- Job: carries the pivot of a sprung drive-wheel arm on the base plate of an indoor serving robot.
- Datum: plate's top face, under the pivot axis; x along the axis, y toward the wheel.
- Pivot: 10 mm pin, axis 15 mm above the plate, in two bought flanged bushes, 12 mm outside, 10 mm long, flanges 18 × 1 mm.
- Arm: a channel, 27 mm wide inside, straddles the block and swings about 6.5° each way. Its web passes 40 mm above the plate.
- Plate, 5 mm thick: 6.6 mm holes at (0, 16) and (0, 29); a 4.02 mm reamed hole at (−7.5, 32); a slot 4.02 mm wide at (7.5, 8), pointing at that hole.
- Load: 182 N peak wheel pull, 46 mm to one side, so 8.4 N m of twist about the vertical. The wheel must keep its toe.
- Room along y: −15 to +45 mm.
- Indoor air, dust, some splashes from the floor; 6,000 a year.

The block must hold a pin square to the robot's line of travel under 8.4 N m of twist. Its side view is the same all through, so I extrude that profile in aluminium 6063-T6 and saw it 24.5 mm long. With two 1 mm bush flanges it fills 26.5 of the arm's 27 mm.

The bore is 12 mm for the bushes, chamfered at both ends to start them. It has 4 mm of metal above and 5 mm on each side. A foot 11 mm thick runs 37 mm toward the wheel, inside the channel, and takes two M6 threads from below.

Screws in clearance holes would let the wheel's toe wander. Two 4 mm dowels, pressed into reamed 3.98 mm holes 28.3 mm apart, set the angle instead. The holes are 7.5 mm deep, so the front one ends below the bore, whose lowest point is 9 mm up.

The model, in CadQuery:

```python
"""Pivot block."""

import cadquery as cq

PRESS = 0.02
BASE_WALL = 3
SKIRT_Z = 25
DOWEL = (4, 12)
PLATE_Z = SKIRT_Z + BASE_WALL
PLATE_THICK = 5
PLATE_TOP = PLATE_Z + PLATE_THICK
PIVOT_Z = 48
BLOCK_WIDTH, BLOCK_HALF, BLOCK_FOOT, BUSH_D = 24.5, 11, 37, 12
BLOCK_HOLES, BLOCK_DOWELS, DOWEL_DEPTH = [(0, 16), (0, 29)], [(7.5, 8), (-7.5, 32)], 7


def block_section():
    top, half = PIVOT_Z - PLATE_TOP + 10, BLOCK_HALF
    return [(BLOCK_FOOT, 0), (BLOCK_FOOT, half), (half, half), (half, top), (-half, top), (-half, 0)]


def make_pivot_block():
    pivot = (0, 0, PIVOT_Z - PLATE_TOP)
    block = (
        cq.Workplane("YZ")
        .polyline(block_section())
        .close()
        .extrude(BLOCK_WIDTH / 2, both=True)
        .edges("|X exc >Z")
        .fillet(1)
        .edges("|X and >Z")
        .fillet(10)
    )
    for side in (">X", "<X"):
        block = block.faces(side).workplane(origin=pivot).cskHole(BUSH_D, BUSH_D + 1, 90)
    block = (
        block.copyWorkplane(cq.Workplane("XY", origin=(0, 0, BLOCK_HALF)))
        .pushPoints(BLOCK_HOLES)
        .hole(6)
    )
    # Two dowels set the pivot square to the robot's line of travel
    return (
        block.copyWorkplane(cq.Workplane("XY"))
        .pushPoints(BLOCK_DOWELS)
        .circle((DOWEL[0] - PRESS) / 2)
        .cutBlind(DOWEL_DEPTH + 0.5)
    )


result = make_pivot_block()
```
